A rover's tether is held by its own grip. Beyond the grip, a slack end runs on to a socket, and this part keeps that end in place and off sharp edges. The origin lies midway between two screw threads on a flat metal surface.

- Threads: M2.5, 6 mm deep, at 4.7 mm on either side.
- Two plates stand up beside the surface, 15 mm apart. Their rear edges cross it 23 mm behind the origin.
- The cable is 4 mm thick and runs lengthwise along the middle. Its middle line may not bend tighter than 12 mm radius.
- It is laid in from above with its plug already fitted.
- It must not slide under a light tug, and must not be crushed.
- Dry sand; two a year.

Since the plug is already on, the cable can't be threaded through a hole. So the part is a saddle, open below, that is screwed down over it. PA12 is kind to the cable's jacket, and sintering makes the curved mouths without tooling.

The saddle is 14.4 mm wide, which leaves 0.3 mm to each plate, and 44 mm long. Its rear end reaches 31 mm back, 8 mm past the plates' edges, so the cable leaves there clear of them.

The channel is 4.4 mm wide and high. Between the screws a rounded rib comes down to 3.2 mm above the surface and squeezes the cable by 0.8 mm, enough to hold a slack end. Because the saddle seats on metal, tightening the screws can't squeeze it further.

Both mouths flare sideways and upward with a radius of 10 mm. With half the cable's thickness, that gives its middle line the 12 mm it needs, as long as the cable leaves by no more than 53 degrees sideways or 37 upward.

The part in OpenSCAD (millimetres):

```openscad
// Tether clamp. A saddle that keeps the slack tether off the plates' edges; the rib between its screws squeezes it onto the metal surface.
//
// The origin here is the middle of the saddle's underside, 9 mm behind the point midway between the threads; y points backward and z up.

$fn = 96;
eps = 0.01;

TAIL_GAP = 15;
TETHER_D = 4;
TETHER_SQUEEZE = 0.8;
TETHER_PLAY = 0.4;
FLARE_R = 2.5 * TETHER_D;  // the clamp's mouths bend the tether by three diameters' radius
CHEEK_FLARE = 4;
ROOF_FLARE = 2;
CLAMP_L = 44;
CLAMP_W = TAIL_GAP - 0.6;
CLAMP_H = 7.5;
CLAMP_SCREWS = [for (s = [-1, 1]) [s * 4.7, -9]];
CLEARANCE = 2.9;  // M2.5

// A way through the clamp, which opens by the flare at each side of both mouths.
module flared(half_width, flare) {
    angle = acos(1 - flare / FLARE_R);
    difference() {
        square([2 * (half_width + FLARE_R), CLAMP_L + 2 * eps], center = true);
        for (side = [0, 1])
            mirror([side, 0])
                hull()
                    for (s = [-1, 1])
                        translate([half_width + FLARE_R, s * (CLAMP_L / 2 - FLARE_R * sin(angle))])
                            rotate(180)
                                circle(FLARE_R);
    }
}

module tunnel() {
    difference() {
        intersection() {
            linear_extrude(2 * CLAMP_H, center = true)
                flared((TETHER_D + TETHER_PLAY) / 2, CHEEK_FLARE);
            rotate([0, -90, 0])
                linear_extrude(2 * CLAMP_W, center = true)
                    flared(TETHER_D + TETHER_PLAY, ROOF_FLARE);
        }
        // the rib
        translate([0, CLAMP_SCREWS[0][1], TETHER_D - TETHER_SQUEEZE + FLARE_R])
            rotate([0, 90, 0])
                cylinder(r = FLARE_R, h = CLAMP_W, center = true);
    }
}

module clamp() {
    difference() {
        translate([-CLAMP_W / 2, -CLAMP_L / 2, 0])
            cube([CLAMP_W, CLAMP_L, CLAMP_H]);
        tunnel();
        for (p = CLAMP_SCREWS)
            translate([p[0], p[1], -eps])
                cylinder(d = CLEARANCE, h = CLAMP_H + 2 * eps);
    }
}

clamp();
```
